An FPV camera hangs between two upright cheeks at the nose of a drone. This is one cheek; the same piece serves both sides.

- It stands between two horizontal plates, each 2.5 mm thick, which standoffs hold 25 mm apart.
- Each plate has a slot for it, 5.1 mm long and 2.7 mm wide, centred 85 mm ahead of the frame's centre.
- A standoff 6 mm across stands in front, centred at 91.5 mm.
- The camera's middle is at 80.5 mm, halfway up. It takes M2 screws from the side, and its position should be adjustable.
- The camera weighs 15 g and pulls with less than 1 N in a full-throttle climb.
- No rattle, and no separate fasteners to the frame.
- Outdoor training use, low price, 4,000 pieces a year.

With under 1 N to carry, stiffness comes easily, and fitting without screws decides the shape. I rout the cheek from 2.5 mm phenolic laminate, with a tab 5 mm wide at top and bottom. Each tab is 2.45 mm long, so it does not stand out of the 2.5 mm plate.

The body is 25.1 mm high, 0.1 mm more than the standoffs. Tightening the roof therefore nips it and stops any rattle. The shoulder behind each tab takes that force. Round reliefs, 1.7 mm across, clear the corners beside the tabs; without them the cutter's radius would hold the shoulder off the plate.

The front edge lies at 88.2 mm, 0.3 mm short of the standoff. Four 2.1 mm holes on a 6 mm circle round the camera's middle give a choice of screw positions. The piece is symmetrical top to bottom, so it fits either side.

The model, in CadQuery:

```python
"""Camera plate. Lies flat: x as in the frame, y from the camera's axis."""

import cadquery as cq

PLATE_T = 2.5
BAY_H = 25  # clear height between the two horizontal plates
M2_HOLE = 2.1
TIGHT_R = 0.3
EDGE_R = 1
INSIDE_R = 1.5
CAMERA_NIP = 0.1  # the shoulders stand taller than the standoffs, so that the top screws clamp the plate
CAMERA_H = BAY_H + CAMERA_NIP
CAMERA_BACK, CAMERA_FRONT = 69, 88.2
CAMERA_NOTCH_DEPTH, CAMERA_NOTCH_FLOOR, CAMERA_NOTCH_MOUTH = 2.5, 5.5, 8
CAMERA_AXIS_X, CAMERA_HOLE_CIRCLE = 80.5, 6
TAB_X, TAB_W = 85, 5
TAB_RELIEF_D, TAB_RELIEF_SHIFT = 1.7, 0.55  # dog-bone corners let the shoulders beside a tab seat


def right(points):
    """The same points on the other side of the centre line, in reverse order."""
    return [(x, -y, *rest) for x, y, *rest in reversed(points)]


def profile(corners, thickness):
    """A plate through corners (x, y, radius)."""
    body = cq.Workplane("XY").polyline([(x, y) for x, y, _ in corners]).close().extrude(thickness)
    for x, y, radius in corners:
        if radius:
            corner = cq.selectors.NearestToPointSelector((x, y, thickness / 2))
            body = body.edges("|Z").edges(corner).fillet(radius)
    return body


edge, tab_end, tab_back, tab_front = CAMERA_H / 2, BAY_H / 2 + PLATE_T, TAB_X - TAB_W / 2, TAB_X + TAB_W / 2
half = [(CAMERA_BACK + CAMERA_NOTCH_DEPTH, CAMERA_NOTCH_FLOOR, INSIDE_R), (CAMERA_BACK, CAMERA_NOTCH_MOUTH, EDGE_R), (CAMERA_BACK, edge, TIGHT_R),
        (tab_back, edge, 0), (tab_back, tab_end, TIGHT_R), (tab_front, tab_end, TIGHT_R), (tab_front, edge, 0), (CAMERA_FRONT, edge, 0)]
reliefs = (
    cq.Workplane("XY", origin=(TAB_X, 0, 0))
    .rarray(TAB_W + 2 * TAB_RELIEF_SHIFT, CAMERA_H + 2 * TAB_RELIEF_SHIFT, 2, 2)
    .circle(TAB_RELIEF_D / 2)
    .extrude(PLATE_T)
)
camera_holes = (
    cq.Workplane("XY", origin=(CAMERA_AXIS_X, 0, 0))
    .polarArray(CAMERA_HOLE_CIRCLE / 2, 0, 360, 4)
    .circle(M2_HOLE / 2)
    .extrude(PLATE_T)
)
plate = profile([*half, *right(half)], PLATE_T).cut(reliefs).cut(camera_holes)

result = plate
```
